A folding scooter's steel neck turns between two of these plates, which stand on the aluminium deck and lock the neck for riding and for carrying. The datum is the pivot axis. Angles run from the rearward horizontal, upward.

- Pivot: 8 mm pin. The deck's top is 15 mm below it.
- The pair stands 32 mm apart inside. The deck's upright walls lie 17 to 20 mm from the middle.
- A 6 mm lock pin, drawn toward the pivot by a spring, must be held 64 mm out, at 130 degrees (riding) and 50 degrees (folded).
- No play at the pin, also after wear, and load must not lift it.
- Lifted, the pin's underside passes at 70 mm between the two positions.
- The neck reaches 17.5 mm either side of its centre line.
- Load: 1.9 kN per plate from the pin, square to the neck.
- A side cover needs two M2.5 threads, 48.5 mm out, at 140.5 and 31 degrees.
- Outdoor use. 80,000 a year.

The plate has to join an aluminium deck, so it is 6061 too, stamped from 4 mm sheet, welded on in T4 and aged with the deck. Its outer face is flush with the deck's wall, which puts the load straight into that wall. The pin bears with 1.9 kN / (6 x 4 mm) = 79 MPa.

The rim is at 69 mm, 1 mm under the lifted pin. Each notch closes by 4 degrees a side toward the pivot. The pin wedges there without play, and the slope is too shallow for load to push it out against friction. The floor lies 1.5 mm below the new pin, as room for wear. The mouths are rounded by 2 mm to lead the pin in.

The front edge runs along the neck's front face and leaves 14.5 mm of metal ahead of the riding notch. The foot is 79 mm long, for the weld. The pivot hole is reamed, because its play shows at the handlebar.

CAD program (CadQuery, mm):

```python
"""Sector plate."""

from math import acos, cos, degrees, hypot, radians, sin, tan
import cadquery as cq


def away(r, angle, about=(0, 0)):
    return about[0] + r * cos(radians(angle)), about[1] + r * sin(radians(angle))


PIVOT_H = 15
PIVOT_HOLE = 8
NECK_LEAN, FOLD = 40, 80
NECK_H = 35
PLATE_R = 69
PLATE_T = 4
LOCK_R = 64
LOCK_D = 6
NOTCH_TAPER, LOCK_SPARE = 4, 1.5  # the pin wedges between the flanks, and sinks further as they wear
COVER_SCREWS = [away(48.5, 140.5), away(48.5, 31)]


def flank(r):
    return LOCK_D / 2 / cos(radians(NOTCH_TAPER)) + (r - LOCK_R) * tan(radians(NOTCH_TAPER))


floor, mouth = LOCK_R - LOCK_D / 2 - LOCK_SPARE, PLATE_R + 1
notch = (
    cq.Workplane("XY")
    .polyline([
        (flank(floor), floor),
        (flank(mouth), mouth),
        (-flank(mouth), mouth),
        (-flank(floor), floor),
    ])
    .close()
    .extrude(PLATE_T)
    .edges("|Z")
    .edges("<Y")
    .fillet(2.5)
)

# A disc about the pivot, cut level at its foot and along the neck at its front.
front_angle = NECK_LEAN + degrees(acos(-NECK_H / 2 / PLATE_R))
foot_x = (PIVOT_H * sin(radians(NECK_LEAN)) - NECK_H / 2) / cos(radians(NECK_LEAN))
plate = (
    cq.Workplane("XY")
    .moveTo(PLATE_R, 0)
    .threePointArc(away(PLATE_R, front_angle / 2), away(PLATE_R, front_angle))
    .lineTo(foot_x, -PIVOT_H)
    .lineTo(PLATE_R, -PIVOT_H)
    .close()
    .extrude(PLATE_T)
)
for angle in (NECK_LEAN, NECK_LEAN - FOLD):
    plate = plate.cut(notch.rotate((0, 0, 0), (0, 0, 1), angle))

plate = (
    plate.edges("|Z")
    .filter(lambda e: e.Center().y > 1 and hypot(e.Center().x, e.Center().y) > PLATE_R - 0.1)
    .fillet(2)
)
plate = (
    plate.faces(">Z")
    .workplane(origin=(0, 0, PLATE_T))
    .hole(PIVOT_HOLE)
    .pushPoints(COVER_SCREWS)
    .hole(2.5)
)

result = plate
```
